Housing for a drone's retracting leg and its screw drive. Datum: leg pivot, along y; x outboard, z up.

- Hangs under a plate at z = 17. M3 screws at x = −29, y = ±11; M3 studs, 4 mm below the plate, at x = 5, y = ±12.
- Pivot: 4 mm shoulder screw, 30 mm shoulder. The leg is 18.8 mm wide over its washers.
- An 8 mm cross nut, 29 mm long, travels from x = 13 (leg down) to −6.2 at z = 8.5.
- Its M4 screw runs from a gearmotor, 24 × 12 × 10 mm, whose face is at x = −22.5. A 9 mm thrust bearing, 4 mm long, and a 2 mm collar fit ahead of the motor. At the screw's far end an 8 mm washer and a nut bear on the housing at x = 21.
- Landing: the nut pushes up with 630 N, the pivot down with 520 N. When the leg is pushed inboard, its heel, x = −17 to −7, bears upward at z = −8.
- Raised, the leg's top is at z = 4 where x = 17.
- Outdoors; 300 a year.

Pivot, nut guides and motor bed must keep their places to each other, so I mill them in one block of 6061-T6, 59 × 30 × 25 mm.

Two 5.5 mm cheeks stand 19 mm apart and leave the leg 0.2 mm. The pivot is reamed through both at once. Slots 8.08 mm high guide the nut, which reaches 5 mm into each; on landing each sees a mean of 315 / (8 × 5) = 7.9 MPa over the nut's width. Above them 4.5 mm of metal remains. The stud threads run through it into the slots, but the 4 mm studs end clear of the nut.

A wall from x = −16 to −13.5 takes the thrust bearing, which leaves 6.5 mm to the motor's face for bearing and collar. The outer wall steadies the screw's far end, takes its inboard thrust through the washer and nut at x = 21, and stops at z = 4.3, just above the raised leg.

The motor's bed is open at the top and back, so the drive slides in. Its corners are relieved for the cutter, and a set screw from the side holds the motor. The flat underside at z = −8 meets the heel.

The model, in CadQuery:

```python
"""Retract frame."""

from math import radians, tan
import cadquery as cq

LEAD_IN, FORK_LEAD_IN = 0.3, 0.4
BOTTOM_Z = 351
LEG_SPACER = (114, 12)
PIVOT_D = 4
PIVOT_SEAT = PIVOT_D
LEG_X = 109
LEG_Z = 334
RETRACT = 72
RETRACT_BOTTOM, RETRACT_END = -8, 21
RETRACT_SIDE = [(-38, 17), (-38, 2), (-24, 2, 4), (-20, RETRACT_BOTTOM, 3), (7, RETRACT_BOTTOM, 6), (RETRACT_END, 2, 3), (RETRACT_END, 17)]
RETRACT_HALF, RETRACT_INSIDE, RETRACT_POCKET, RETRACT_MOUTH = 15, 9.5, (-13.5, 17.3), 8
RETRACT_CORNER, RETRACT_THREAD, BED_RELIEF = 2.5, 8, 5
RETRACT_WALL_Z = 4.3  # the outer wall ends here, clear of the raised leg
SCREW_Z, LEAD_SCREW_D, LEAD_SCREW_L = 8.5, 4, 47  # screw, nut, guide and toe run in PTFE grease
GEARMOTOR, GEARMOTOR_FACE, BED_END = (24, 12, 10), -22.5, -16  # N20
RETRACT_SCREWS, SET_SCREW_X = [(-29, -11), (-29, 11)], -34.5
BARREL_NUT_D = 8
NUT_DOWN, NUT_UP = 13, -SCREW_Z * tan(radians(RETRACT / 2))  # with the leg down, the nut runs on over its toe and locks it
X, Y = cq.Vector(1, 0, 0), cq.Vector(0, 1, 0)
SIDES = (-1, 1)


def bore(d, at, way, depth):
    return cq.Workplane(cq.Plane(origin=at, normal=way)).circle(d / 2).extrude(depth)


def lead_in(d, at, way):
    """The chamfer at the mouth of a bore."""
    return cq.Workplane(obj=cq.Solid.makeCone(d / 2 + LEAD_IN, d / 2 - LEAD_IN, 2 * LEAD_IN, cq.Vector(*at), way))


def fork_mouth(half):
    """The section of the chamfers that lead in between two cheeks."""
    return [(-half - FORK_LEAD_IN, 0), (half + FORK_LEAD_IN, 0), (half - FORK_LEAD_IN, 2 * FORK_LEAD_IN), (FORK_LEAD_IN - half, 2 * FORK_LEAD_IN)]


top, (_, wide, high), (inner, outer) = BOTTOM_Z - LEG_Z, GEARMOTOR, RETRACT_POCKET

part = cq.Workplane("XZ").polyline([corner[:2] for corner in RETRACT_SIDE]).close().extrude(RETRACT_HALF, both=True)
for x, z, *radius in RETRACT_SIDE:
    if radius:
        part = part.edges(cq.selectors.NearestToPointSelector((x, 0, z))).fillet(radius[0])

nut_slot = (
    cq.Workplane("XZ")
    .center((NUT_DOWN + NUT_UP) / 2, SCREW_Z)
    .slot2D(NUT_DOWN - NUT_UP + BARREL_NUT_D + 0.08, BARREL_NUT_D + 0.08)
    .extrude(RETRACT_HALF, both=True)
)
pivot = cq.Workplane("XZ").circle(PIVOT_SEAT / 2).extrude(RETRACT_HALF, both=True)
pocket = (
    cq.Workplane("XY")
    .box(outer - inner, 2 * RETRACT_INSIDE, 2 * top)
    .edges("|Z")
    .fillet(RETRACT_CORNER)
    .translate(((inner + outer) / 2, 0, 0))
)
leg_gap = cq.Workplane("XY", origin=(0, 0, -top)).box(
    RETRACT_END, 2 * RETRACT_INSIDE, top + RETRACT_WALL_Z, centered=(False, True, False)
)
mouth = (
    cq.Workplane("YZ", origin=(0, 0, RETRACT_BOTTOM))
    .polyline(fork_mouth(RETRACT_INSIDE))
    .close()
    .extrude(RETRACT_MOUTH, both=True)
)
part = part.cut(nut_slot).cut(pivot).cut(pocket).cut(leg_gap).cut(mouth)
part = part.cut(lead_in(PIVOT_SEAT, (0, RETRACT_HALF, 0), -Y))

# the gearmotor's bed, relieved at its corners
bed_z = SCREW_Z - high / 2
bed = cq.Workplane("XY", origin=(BED_END - GEARMOTOR[0] / 2, 0, bed_z)).rect(GEARMOTOR[0], wide + 0.1).extrude(top)
relief = (
    cq.Workplane("XY", origin=(BED_END - BED_RELIEF / 2, 0, bed_z))
    .slot2D(wide + BED_RELIEF, BED_RELIEF, 90)
    .extrude(top)
)
part = part.cut(bed).cut(relief)

part = part.cut(bore(LEAD_SCREW_D + 0.2, (GEARMOTOR_FACE, 0, SCREW_Z), X, LEAD_SCREW_L))
part = part.cut(bore(3, (SET_SCREW_X, 0, SCREW_Z), Y, RETRACT_HALF))
screws = (
    cq.Workplane("XY", origin=(0, 0, top))
    .pushPoints(RETRACT_SCREWS + [(LEG_SPACER[0] - LEG_X, s * LEG_SPACER[1]) for s in SIDES])
    .circle(3 / 2)
    .extrude(-RETRACT_THREAD)
)
part = part.cut(screws)

result = part
```
